- Covers the battery and switchgear at the rear of a slope mower. 150 a year.
- Datum: the hood's own frame, x forward, y from the centre line, z up from its base.
- Fixed at four steel studs with M6 screws, 18 mm washers under their heads and 9 mm spacers: on the rear at y ±190, z 45, and on both sides at x 622, z 97. The studs' ends will be made to suit the walls.
- Inside: units up to 180 mm high, out to y ±390. Their cables reach 220 mm over the middle and 230 mm further out, between x 250 and 450.
- It carries two rear lamps at y ±345, z 153, each with a 21 mm neck and two M5 screws 60 mm apart, and a 22 mm stop button on top at x 668.
- Full sun, rain, branches; it warms by 40 K over the steel's fitting temperature. One person lifts it off.

At 150 a year a shell almost a metre wide suits a single forming tool, not an injection mould. ASA keeps its colour and toughness in the sun. At 3.5 mm it weighs 3.7 kg/m², so one person can lift it.

Forming asks for draft and radii. The side walls lean 3 degrees and the rear ones more, the rear corners are well rounded, and the roof is built from shallow facets. The hood is 968 mm wide and 248 mm high, which leaves room over the cables.

Plastic grows more than steel. Over the 724 mm between rear and side screws the difference is about 724 × 8.3 × 10⁻⁵ × 40 = 2.4 mm. The screw holes are therefore 12 mm round 9 mm spacers, 1.5 mm free each way along the wall. The rear screws hold their wall lengthwise, so the side holes take 1.5 mm of the growth and the rear wall flexes for the other 0.9.

A router trims the lower edge, which rises towards the front. Holes for screws, lamps and stop button are drilled in a jig.

CAD program (CadQuery, mm):

```python
"""Hood."""

import math
import cadquery as cq

CLEAR = {3: 3.4, 4: 4.5, 5: 5.5, 6: 6.6, 8: 9, 10: 11, 12: 13.5, 14: 15.5, 16: 17.5, 20: 20.5}
SIDES = (-1, 1)
SKIN = 3.5
HOOD_HALF, HOOD_TOP, HOOD_NOSE = 484, 248, 762
HOOD_RIM = [(524, 0), (573, 19), (674, 126)]  # the trimmed lower edge, seen from the side
SKIRT_REAR = ((-110, 0, 0), (-1, 0, 0.17))  # faces are (a point, the way that they look)
SKIRT_SIDE = ((0, HOOD_HALF, 0), (0, 1, 0.055))
HOOD_REAR = ((-102, 0, 0), (-1, 0, 0.27))
HOOD_SIDE = ((0, HOOD_HALF - 11, 0), (0, 1, 0.055))
HOOD_BROW = ((HOOD_NOSE, 0, 190), (0.345, 0, 1))
HOOD_FRONT = [((HOOD_NOSE, 0, 190), (1, 0, 0.055)), ((HOOD_NOSE, 135, 190), (1, 0.24, 0.055))]
HOOD_ROOF = [((0, 0, HOOD_TOP), (0, 0, 1)), ((30, 462, 211), (-0.035, 0.11, 1)), HOOD_BROW, ((565, 462, 229), (0.345, 0.1, 1))]
HOOD_LEDGE = ((0, 0, 114), (-0.045, 0, 1))
LEDGE_DIP = [((-105, 0, 24), (0.8, 0, -1)), ((-105, 42, 24), (0.8, 0.45, -1)), ((-100, 118, 60), (0.8, 1, -0.42))]
REAR_RECESS = [((-86, 0, 0), (1, 0, -0.27)), ((-82, 0, 74), (0.7, 0, -1)), ((-82, 36, 74), (0.7, 0.62, -1)), ((-72, 94, 110), (1.2, 1, -0.55))]
ROOF_CHANNEL = [((0, 0, HOOD_TOP - 15), (0, 0, -1)), ((-37, 118, HOOD_TOP), (-0.055, 0.48, -1))]
LAMP_Y = 345
LAMP_Z = 153
LAMP_SCREWS = 60
STOP_X = 668
HOOD_REAR_SCREW = (190, 45)
HOOD_SIDE_SCREW = (622, 97)


def aim(point, way):
    """A plane whose Z looks along way, with its X as near to the Y axis as can be."""
    z, x = cq.Vector(*way).normalized(), cq.Vector(0, 1, 0)
    return cq.Plane(cq.Vector(*point), (x - z * x.dot(z)).normalized(), z)


def on_face(face, x=None, y=None, z=None):
    """A plane on one of the hoods' faces; the coordinate that is left out is worked out."""
    side = -1 if y is not None and y < 0 else 1
    spot, (point, way) = [x, y and abs(y), z], face
    k = spot.index(None)
    spot[k] = point[k] - sum(way[i] * (spot[i] - point[i]) for i in range(3) if i != k) / way[k]
    return aim((spot[0], side * spot[1], spot[2]), (way[0], side * way[1], way[2]))


LAMP_SEATS = [on_face(HOOD_REAR, y=s * LAMP_Y, z=LAMP_Z) for s in SIDES]
STOP_SEAT = on_face(HOOD_BROW, x=STOP_X, y=0)
HOOD_SEATS = [on_face(SKIRT_REAR, y=s * HOOD_REAR_SCREW[0], z=HOOD_REAR_SCREW[1]) for s in SIDES]
HOOD_SEATS += [on_face(SKIRT_SIDE, x=HOOD_SIDE_SCREW[0], z=HOOD_SIDE_SCREW[1])]
HOOD_SEATS += [aim((HOOD_SIDE_SCREW[0], -HOOD_SEATS[2].origin.y, HOOD_SIDE_SCREW[1]), (0, -1, SKIRT_SIDE[1][2]))]


def faceted(faces, inset=0.0, floor=-60):
    """The convex body behind the faces and their mirror images, each moved in by inset."""
    body = cq.Workplane("XY", origin=(0, 0, floor)).box(2000, 1400, 500, centered=(True, True, False))
    for (x, y, z), (i, j, k) in faces:
        for side in (1, -1) if j else (1,):
            plane = aim((x, side * y, z), (i, side * j, k))
            body = body.cut(cq.Workplane(plane).workplane(offset=-inset).rect(6000, 6000).extrude(4000))
    return body


def rear_upright(edge):
    return abs(edge.tangentAt(0.5).z) > 0.85 and edge.Center().x < 0


def edges_with_faces(body):
    """Each edge of a body, with the faces that meet there."""
    faces = [(f, f.Edges()) for f in body.val().Faces()]
    return [(e, [f for f, rim in faces if any(e.isSame(r) for r in rim)]) for e in body.val().Edges()]


def brim(body):
    """The edges between a body's walls and its roof, without those at the far front."""
    found = []
    for edge, faces in edges_with_faces(body):
        rises = [f.normalAt().z for f in faces]
        if any(-0.5 < r < 0.5 for r in rises) and any(r > 0.5 for r in rises) and edge.Center().x < 900:
            found.append(edge)
    return body.newObject(found)


def ridges(body, sharper):
    """The outer edges that turn by more than so many degrees; the hot sheet wants them round."""
    found = []
    for edge, faces in edges_with_faces(body):
        spot = edge.positionAt(0.5)
        if len(faces) < 2 or spot.z <= -50 or spot.x >= 900:
            continue
        a, b = (f.normalAt(spot) for f in faces[:2])
        if math.degrees(a.getAngle(b)) > sharper and not body.val().isInside(spot + (a - b).normalized() * 0.3, 1e-4):
            found.append(edge)
    return body.newObject(found)


def hood_form(inset):
    """The hood as one solid: its outside at inset 0, the forming tool at inset SKIN."""
    skirt = faceted([SKIRT_REAR, SKIRT_SIDE, HOOD_LEDGE], inset)
    skirt = skirt.edges().filter(rear_upright).fillet(95 - inset)
    skirt = brim(skirt).chamfer(14 - 0.6 * inset)
    skirt = ridges(skirt, 20).fillet(12 - inset)
    skirt = skirt.cut(faceted(LEDGE_DIP, -inset))
    skirt = ridges(skirt, 20).fillet(8 - inset)

    crown = faceted([HOOD_REAR, HOOD_SIDE, *HOOD_ROOF], inset)
    crown = crown.edges().filter(rear_upright).fillet(75 - inset)
    crown = brim(crown).fillet(14 - inset)

    hood = skirt.union(crown).intersect(faceted(HOOD_FRONT, inset))
    for hollow in (REAR_RECESS, ROOF_CHANNEL):
        hood = hood.cut(faceted(hollow, -inset))
    return ridges(hood, 25).fillet(8 - inset)


def below(rim):
    """All that lies under a trimmed rim."""
    return (
        cq.Workplane("XZ")
        .polyline([(-300, rim[0][1]), *rim, (900, rim[-1][1]), (900, -100), (-300, -100)])
        .close()
        .extrude(700, both=True)
    )


HOOD_SLIP = 12
HOOD_HOLES = [(seat, [(0, 0)], HOOD_SLIP) for seat in HOOD_SEATS] + [(STOP_SEAT, [(0, 0)], 22.5)]
for seat in LAMP_SEATS:
    HOOD_HOLES += [(seat, [(0, 0)], 22.5), (seat, [(-LAMP_SCREWS / 2, 0), (LAMP_SCREWS / 2, 0)], CLEAR[5])]

result = hood_form(0).cut(hood_form(SKIN)).cut(below(HOOD_RIM))

for seat, spots, d in HOOD_HOLES:
    result = result.cut(cq.Workplane(seat).workplane(offset=-SKIN - 2).pushPoints(spots).circle(d / 2).extrude(SKIN + 4))
```
